Each pH meter we ship, 8,000 a year, comes with one sample beaker.

It holds 250 ml with some room below the rim. The customer's racks fix the outside at 70 mm across and 90 mm high. It stands loose on the bench under the electrode, and the user slides it in and out with one hand, so it must not rock.

The electrode, 12 mm across, comes down from above and may touch the floor with about 2 N. Samples are water-based, acid or alkaline, at 10 to 70 °C. A hot one may be poured in straight after a cold one. Nothing from the beaker may get into the sample and shift its pH. The user should be able to see the electrode's tip through the side, and the beaker is washed after each sample.

Clear walls, clean samples and sudden heat all point to borosilicate glass. It expands by 3.3 millionths per kelvin, so a step from 10 to 70 °C strains it by only 60 × 3.3 × 10⁻⁶ = 0.02 %. It is blown in a turning mould, which gives a round outside to suit the racks. The rim is then fire-polished, and annealing removes the stresses left by forming.

With 1.5 mm walls the inside is 67 mm across and holds about 3.5 ml per millimetre of height. The 250 ml level therefore lies roughly 15 mm below the rim.

The floor is 2.5 mm thick, as it takes the knocks from the bench and the electrode. Its middle is raised by 1 mm, so the beaker stands on an outer ring and doesn't rock on a slightly domed floor. Rounded inside corners rinse clean. Near the bottom the outside steps in to 68 mm.

The model, in build123d:

```python
"""Beaker."""

from build123d import *

BEAKER_D, BEAKER_H, BEAKER_WALL, BEAKER_FOOT, BEAKER_FLOOR = 70, 90, 1.5, 8, 2.5
PUSH_UP_D, PUSH_UP_H = 58, 1


def beaker_profile(inset, floor, top):
    """(r, z, corner radius) from the axis to the rim."""
    r = BEAKER_D / 2 - inset
    return [(0, floor + PUSH_UP_H, 0), (PUSH_UP_D / 2 - 3, floor + PUSH_UP_H, 3), (PUSH_UP_D / 2, floor, 3),
            (r - 1, floor, 3 - inset / 2), (r - 1, BEAKER_FOOT - 1, 4), (r, BEAKER_FOOT + 2, 4), (r, top, 0)]


BEAKER_OUTSIDE, BEAKER_INSIDE = beaker_profile(0, 0, BEAKER_H), beaker_profile(BEAKER_WALL, BEAKER_FLOOR, BEAKER_H + 1)

with BuildPart() as beaker:
    with BuildSketch(Plane.XZ):
        for profile, mode in ((BEAKER_OUTSIDE, Mode.ADD), (BEAKER_INSIDE, Mode.SUBTRACT)):
            with BuildSketch(mode=mode) as half:
                Polygon(*[point[:2] for point in profile], (0, profile[-1][1]), align=None)
                for r, z, corner in profile[1:-1]:
                    fillet(half.vertices().sort_by_distance((r, z))[0], corner)
    revolve()

result = beaker.part
```
